A robot joint's motor shaft is stopped by a pin that drops when power fails. This part catches the pin and slips to soften the stop.
- It turns on a 44 mm hub between two friction linings, 44.2 to 53 mm in diameter.
- Datum: face of the fixed lining, z = 0. The part is pressed against it from below by the other lining, with 258 N; friction is 0.35.
- Pin: 4 mm in diameter, at radius 40 mm. Its tip is at z +0.8 when lifted and z −1.7 when dropped.
- The shaft may turn 90° at most before it is caught. A gear of 100:1 follows.
- Room: radius 45 mm.
- The shaft runs at up to 2000 rpm, dry.
- 3,000 a year.

Four teeth meet the 90° limit with the widest gaps for a falling pin. At radius 40 mm, a 7 mm tooth and the 4 mm pin take up about 16° of each quarter.

The ring is laser cut from 1.5 mm spring steel. The dropped pin reaches 1.7 mm down, so it covers the tooth's full thickness. Thin sheet also keeps the ring light, and only the ring stops dead; the shaft behind it slips.

Slip torque is 258 × 0.35 × 2 × 0.0243 = 4.4 N m, or 110 N at the pin. At the tooth's root, 13 mm inward, that bends with 110 × 13 / (1.5 × 7² / 6) = 117 MPa. Spring steel bears that with ease, but not the blow itself. At 2000 rpm (209 rad/s) the ring's 1.1 × 10⁻⁵ kg m² bring 0.5 × 1.1 × 10⁻⁵ × 209² = 0.24 J to the pin. A tooth that yields at 1300 MPa, or 1225 N at the pin, springs back from only 1300² × (13 × 7 × 1.5) / (18 × 206,000) = 62 N mm, or 0.06 J. The other 0.18 J can bend it for good, by up to 180 / 1225 = 0.15 mm. It still stops the shaft, but the ring must be ordered at 44 to 48 HRC, so that a tooth bends and doesn't crack, and be changed after a catch at full speed. Root fillets of 1.5 mm spread the stress.

The body is 54 mm across, just beyond the linings. The teeth reach radius 41 mm, past the pin's middle. The bore has 0.12 mm of play all round, so the ring slips freely on its hub.

The model, in CadQuery:

```python
"""Large toothed ring. Its underside is z = 0 here; its top, which bears on the fixed lining at the brief's datum, is z = 1.5."""

import math
import cadquery as cq

CLUTCH_FACE = 4.5
BRAKE_RING = 1.5
BRAKE_TEETH = 4
BRAKE_TOOTH = 7
SOLENOID_D = 12
DISC_SKIRT = (1.2, 1.5)

journal = 40
disc_seat = 64
disc_r = disc_seat / 2 + DISC_SKIRT[0]
pin_r = disc_r + 0.8 + SOLENOID_D / 2
hub_r = journal / 2 + 2

root, tip = hub_r + CLUTCH_FACE + 0.5, pin_r + 1
teeth = (
    cq.Workplane("XY")
    .polarArray((root - 2 + tip) / 2, 45, 360, BRAKE_TEETH)
    .rect(tip - root + 2, BRAKE_TOOTH)
    .extrude(BRAKE_RING)
)
star = (
    cq.Workplane("XY")
    .circle(root)
    .extrude(BRAKE_RING)
    .union(teeth)
    .edges("|Z")
    .filter(lambda e: math.hypot(e.Center().x, e.Center().y) < root + 0.1)
    .fillet(1.5)
    .intersect(cq.Workplane("XY").circle(tip).extrude(BRAKE_RING))
    .cut(cq.Workplane("XY").circle(hub_r + 0.12).extrude(BRAKE_RING))
)

result = star
```
